Two cameras and two lifting backlights look at a part held in mid-air. One piece must carry them all in line.

Datum: table top under the inspected part; x along the line of sight, y away from the part, z up.
- Two posts offer faces at y = 25, with M6 threads at x ±232, z 93 and 123.
- Camera seats, on the same side as the posts: M5 threads at x ±263 and ±291, z 123. Each camera set weighs 0.5 kg.
- Light slides, same side: M4 threads at x ±70, z 89 and 127. Each can push 79 N up or down.
- A sheet pan hangs flat on the far side by two M4 screws, at x = -25 and 35, z 130.
- Carried parts pass overhead at z = 193.
- The cameras must not shift by more than 0.1 mm as the lights move.

Twelve a year.

All the units bolt to one plane, so a straight flat bar on edge is the natural shape. One face then lines up both cameras and both lights.

The bar is 600 mm long, to take the outer camera screws at 291 mm. It is 60 mm high, from z 78 to 138, which covers all the holes and stays 55 mm below the passing parts.

Both lights pushing together put 79 N at 162 mm inside each post. A 12 x 60 mm section bends about 0.02 mm, well within 0.1.

The screws enter from the far side, and every head is sunk. With 5.5 mm left under the M6 heads, 6.5 under the M5 and 7 under the M4, none reaches beyond 11.5 of the 12 mm. The pan's two holes are tapped through.

Aluminium flat bar is sawn, drilled and counterbored from one side only, then anodised.

The part in build123d (millimetres):

```python
"""Vision beam."""

from typing import NamedTuple
from build123d import *

PY = Vector(0, 1, 0)
PZ = Vector(0, 0, 1)
NY = -PY
NZ = -PZ
CUT = Mode.SUBTRACT
STANDING, HANGING = (Align.CENTER, Align.CENTER, Align.MIN), (Align.CENTER, Align.CENTER, Align.MAX)


class Span(NamedTuple):
    lo: float
    hi: float
    mid = property(lambda s: (s.lo + s.hi) / 2)
    size = property(lambda s: s.hi - s.lo)


class Block:
    """A box by its three spans; a single number is a size centred on the origin."""

    def __init__(self, x, y, z):
        self.x, self.y, self.z = (Span(*sorted(s)) if isinstance(s, tuple) else Span(-s / 2, s / 2) for s in (x, y, z))


class Screws(NamedTuple):
    """One bolted joint. Each place is the seat of a head; the tapped piece begins grip below it."""
    size: int
    length: int
    grip: float
    head: str
    places: tuple

    def at(self, *frames):
        return self._replace(places=tuple(Location(f) * p for f in frames for p in self.places))


def screws(size, length, grip, side, points, head="cap"):
    """Screws that enter the tapped piece at the points, with their heads on the given side."""
    return Screws(size, length, grip, head, tuple(Location(Plane(Vector(p) + side * grip, z_dir=side)) for p in points))


def grid(xs, ys, zs):
    return [(x, y, z) for x in xs for y in ys for z in zs]


def pair(offset, about=0):
    return about - offset, about + offset


class Slide(NamedTuple):
    """An air slide table. Its plane lies on the mounting face, with x along the stroke."""
    bore: float
    stroke: float
    width: float
    height: float
    length: float
    plane: Plane
    adjuster: int = 0  # the side that carries the stroke adjuster


PITCH = {3: 0.5, 4: 0.7, 5: 0.8, 6: 1, 8: 1.25, 10: 1.5, 16: 2, 20: 1.5, 22: 1.5}
TAP_DRILL = {3: 2.5, 4: 3.3, 5: 4.2, 6: 5, 8: 6.8, 10: 8.5, 16: 14}
CLEARANCE = {3: 3.4, 4: 4.5, 5: 5.5, 6: 6.6, 8: 9, 10: 11}
COUNTERBORE = {3: 6.5, 4: 8, 5: 9.5, 6: 11, 8: 14.5, 10: 17.5}
THIN = 1.21
LOW_STAND_HEIGHT = 138
beam_screws = lambda top: screws(6, 20, 5.5, NY, grid([0], [0], (top - 15, top - 45)))
slide_feet = lambda slide, size, length, grip, along: screws(size, length, grip, NZ, grid(along, [0], [0])).at(slide.plane)
VISION_BEAM = Block(600, (25, 37), (LOW_STAND_HEIGHT - 60, LOW_STAND_HEIGHT))
LOW_STAND_PLACES = [Pos(x, VISION_BEAM.y.lo) * Rot(Z=180) for x in pair(232)]
CAMERA_X = 277
CAMERA_SEAT = Block(46, (-22, VISION_BEAM.y.lo), (115, 131))
CAMERA_SEAT_SCREWS = screws(5, 16, 6.5, PY, grid(pair(14), [VISION_BEAM.y.lo], [CAMERA_SEAT.z.mid]))
LIGHT_X = 70
LIGHT_LIFT = Slide(10, 50, 40, 23, 84, Plane((0, VISION_BEAM.y.lo, 55), x_dir=PZ, z_dir=NY))
LIGHT_LIFT_SCREWS = slide_feet(LIGHT_LIFT, 4, 12, 7, (34, 72))
REJECT_PAN = Block((-45, 55), (VISION_BEAM.y.hi, VISION_BEAM.y.hi + 56), (108, 145))
REJECT_PAN_SCREWS = screws(4, 8, THIN, PY, grid(pair(30, REJECT_PAN.x.mid), [VISION_BEAM.y.hi], [130]), "button")


def block(b, mode=Mode.ADD):
    with Locations((b.x.mid, b.y.mid, b.z.mid)):
        Box(b.x.size, b.y.size, b.z.size, mode=mode)


def clear(*joints):
    for s in joints:
        with Locations(*s.places):
            Cylinder(CLEARANCE[s.size] / 2, s.grip + 0.01, align=HANGING, mode=CUT)


def sunk(*joints, reach=20):
    """Clearance holes with their counterbores or countersinks."""
    for s in joints:
        clear(s)
        with Locations(*s.places):
            if s.head == "flat":
                Cone(s.size / 2, 1.12 * s.size + 0.02, 0.62 * s.size + 0.02, align=HANGING, mode=CUT)
            else:
                Cylinder(COUNTERBORE[s.size] / 2, reach, align=STANDING, mode=CUT)


def thread_span(s, through=0):
    """Where the thread lies below a screw's seat."""
    return (-through, s.length + 0.6) if s.head == "set" else (s.grip, s.grip + through if through else s.length + 1.5 * PITCH[s.size])


def tap(*joints, through=0, drilled=True):
    """Tapped holes: through so much metal, or blind, with the tap drill's run-out below the thread."""
    for s in joints:
        start, end = thread_span(s, through)
        with Locations(*(p * Pos(0, 0, -start) for p in s.places)):
            Cylinder(s.size / 2, end - start, align=HANGING, mode=CUT)
        if drilled and not through:
            radius = TAP_DRILL[s.size] / 2
            with Locations(*(p * Pos(0, 0, -end - 2 * PITCH[s.size]) for p in s.places)):
                Cylinder(radius, 2 * PITCH[s.size] + 1, align=STANDING, mode=CUT)
                Cone(0, radius, 0.6 * radius, align=HANGING, mode=CUT)


with BuildPart() as bar:
    block(VISION_BEAM)
    sunk(beam_screws(LOW_STAND_HEIGHT).at(*LOW_STAND_PLACES), CAMERA_SEAT_SCREWS.at(*(Pos(x, 0) for x in pair(CAMERA_X))), LIGHT_LIFT_SCREWS.at(*(Pos(x, 0) for x in pair(LIGHT_X))))
    tap(REJECT_PAN_SCREWS, through=VISION_BEAM.y.size)

result = bar.part
```
